Leads leave a drone's round arm tube through a hole and go straight up into a motor controller that lies on the tube. The way between the two has to be closed against spray and water jets.

Datum: the tube's axis, under the centre of the controller's opening.
- Tube: 50 mm outside diameter. Its 25 mm hole has a grommet with a flange 29 mm across, 2 mm proud.
- The tube's hole isn't straight under the controller: it sits 3° or 13° round the tube, to either side, depending on the arm.
- Controller: flat floor 28 mm above the axis, 50 mm wide, with a 30 mm round opening. Four M3 screws draw it down.
- A strap starts 31 mm away along the tube. On two of the four arms an antenna's band, 1.5 mm thick, lies before it and starts 20 mm away.
- 1,200 a year.

One face is flat and the other is a cylinder, with only 3 mm between them at the crown, so a flat ring won't close the gap at the sides. I mould a collar in EPDM, flat on top and hollowed underneath to sit astride the tube.

It is made 0.3 mm too high at the floor and 0.3 mm too tight on the tube. At the crown 3.6 mm is pressed to 3 mm, about 17%, by the controller's own screws. The sides are over 13 mm tall and are squeezed by only about 6%, so they have to be tested with a jet.

The opening is 30 mm along the tube, which clears the 29 mm flange. Across the tube it is 40 mm, because on some arms the hole sits 13° round and the flange's edge then reaches about 19 mm from the middle. One gasket so fits all four arms, either way round.

The wall is 3.5 mm, which makes the collar 37 x 47 mm, inside the controller's 50 mm width and clear of the strap. It ends 18.5 mm from the middle, 1.5 mm short of the antenna's band. The sides have 0.6° of draft.

CAD program (OpenSCAD, mm):

```openscad
// Long entry gasket.

$fn = 192;

tube = 50;
ESC_Z = 28;
// a gasket closes the way from the tube into the speed controller
ESC_ENTRY_D = 30;
SEAL_WALL = 3.5;
SEAL_SQUEEZE = 0.3;
window = 40;
corner = 8;
draft = 0.6;
eps = 0.01;

x = ESC_ENTRY_D / 2;
y = window / 2;
r = tube / 2 - SEAL_SQUEEZE;
top = ESC_Z + SEAL_SQUEEZE;
hem = sqrt(pow(r, 2) - pow(y + SEAL_WALL - 1.5, 2));

// A rounded block from low to high; wall is added around the window at the
// top, and a positive taper narrows the block downwards.
module drafted_block(wall, low, high, taper) {
    hull()
        for (u = [-1, 1], v = [-1, 1])
            translate([u * (x - corner), v * (y - corner), low])
                cylinder(
                    h = high - low,
                    r1 = corner + wall - (top - low) * tan(taper),
                    r2 = corner + wall - (top - high) * tan(taper)
                );
}

difference() {
    drafted_block(SEAL_WALL, hem, top, draft);
    drafted_block(0, top - ESC_Z, top + eps, -draft);
    translate([-tube, 0, 0])
        rotate([0, 90, 0])
            cylinder(h = 2 * tube, r = r);
}
```
